At one end of a rate table's turning frame, an encoder and slip ring need a guard that a flat screwed lid can close; 40 are built a year for laboratory use. With the flat end face as datum and the axis as centre, a 134 mm round housing stands 30 mm out, its connectors and leads reach 36, and M5 threads 10 deep lie at x ±94, y ±53, on a face 134 high in y, which widens to 184 within x ±45 and slopes back to 134 at x ±70. Two pockets 22 deep are sunk in it, from x ±73 to ±120 and over y ±47; they are open to the room beyond the guard. Two 5 mm leads arrive from the +x side 32 mm out, and everything must stay within 200 mm of a cross axis parallel to x, 128 mm behind the face.

Height comes first: contents reaching 36 mm get walls 37 high, with 1 mm under the lid. A 146 mm bore would leave 6 mm round the housing. But its edge would only just meet the pockets' edges at x ±73, and the 0.25 mm of play at the M5 screws could open a slit for dust there. So the bore is 142 mm: that seats 2 mm of wall on the face, of which the play can take 0.25 mm, and still leaves 4 mm round the housing. The outside is an octagon, 160 across flats with corners cut 32. It leaves metal beside the round bore for eight M4 lid threads, while its top edge stays √(165² + 80²) = 183 mm from the cross axis.

The M5 positions lie outside the octagon, so a foot of 210 x 120, 10 thick, reaches out to them. Its counterbored screws can be reached with the lid on.

On the +x side I cut a notch 28 wide and 12 deep from the top edge. Wired leads can be laid into it with a split rubber block, which the lid then presses down. I mill the box from 6061-T6 and anodise it; a mould or casting pattern would hardly pay at 40 a year.

The part in build123d (millimetres):

```python
"""Encoder box."""

import math
from build123d import *

METRIC = {2.5: (0.45, 2.05, 2.9, 5.5), 3: (0.5, 2.5, 3.4, 6.5), 4: (0.7, 3.3, 4.5, 8), 5: (0.8, 4.2, 5.5, 10),
          6: (1, 5, 6.6, 11), 8: (1.25, 6.8, 9, 15), 12: (1.5, 10.5, 13.5, 20), 16: (1.5, 14.5, 17.5, 26)}
RUN_OUT = 3                     # pitches drilled beyond a blind thread
CUTTER_R, SMALL_CUTTER_R = 10, 7  # upright inside corners
SUNK = {4: 4.5, 5: 5.5}         # counterbores of flush cap screws
BOX_W = 160
BOX_CORNER = 32
BOX_H = 37
BOX_BORE = 142                  # its wall seats 2 on the face, inside the pockets' edges at x 73
BOX_EARS, BOX_EAR_T, BOX_SCREW = (210, 120), 10, (94, 53)
LID_SCREW, LID_THREAD = (72, 42), 8
GROMMET = (28, 12)
DOWN = (Align.CENTER, Align.CENTER, Align.MAX)


def four(x, y):
    return [(x, y), (-x, y), (-x, -y), (x, -y)]


def eight(x, y):
    return sorted(four(x, y) + four(y, x), key=lambda p: math.atan2(p[1], p[0]))


BOX_SCREWS, LID_SCREWS = four(*BOX_SCREW), eight(*LID_SCREW)


def level(z):
    return Plane.XY.offset(z)


def bore(face, points, d, depth, lead_in=0):
    """Plain holes, down from a face."""
    with Locations(face), Locations(*points):
        Cylinder(d / 2, depth, align=DOWN, mode=Mode.SUBTRACT)
        if lead_in:
            Cone(d / 2, d / 2 + lead_in, lead_in, align=DOWN, mode=Mode.SUBTRACT)


def tapped(face, points, size, depth, blind=True):
    pitch, core = METRIC[size][:2]
    bore(face, points, size, depth)
    if blind:
        bore(face, points, core, depth + RUN_OUT * pitch)


def clearance(face, points, size, depth, sunk=0):
    bore(face, points, METRIC[size][2], depth)
    if sunk:
        bore(face, points, METRIC[size][3], sunk)


def octagon(width, corner, face=Plane.XY):
    with BuildSketch(face) as outline:
        Rectangle(width, width)
        chamfer(outline.vertices(), corner)
    return outline.sketch


def box_foot():
    with BuildSketch() as foot:
        add(octagon(BOX_W, BOX_CORNER))
        RectangleRounded(*BOX_EARS, 4)
        fillet([v for v in foot.vertices() if abs(abs(v.Y) - BOX_EARS[1] / 2) < 0.01 and abs(v.X) < BOX_W / 2], CUTTER_R)
    return foot.sketch


def box_notch():
    with BuildSketch(level(BOX_H)) as notch:
        with Locations((BOX_W / 2, 0)):
            RectangleRounded(2 * GROMMET[0], GROMMET[0], SMALL_CUTTER_R)
    return notch.sketch


with BuildPart() as box:
    extrude(box_foot(), BOX_EAR_T)
    extrude(octagon(BOX_W, BOX_CORNER), BOX_H)
    bore(level(BOX_H), [(0, 0)], BOX_BORE, BOX_H)
    extrude(box_notch(), -GROMMET[1], mode=Mode.SUBTRACT)
    clearance(level(BOX_EAR_T), BOX_SCREWS, 5, BOX_EAR_T, sunk=SUNK[5])
    tapped(level(BOX_H), LID_SCREWS, 4, LID_THREAD)

result = box.part
```
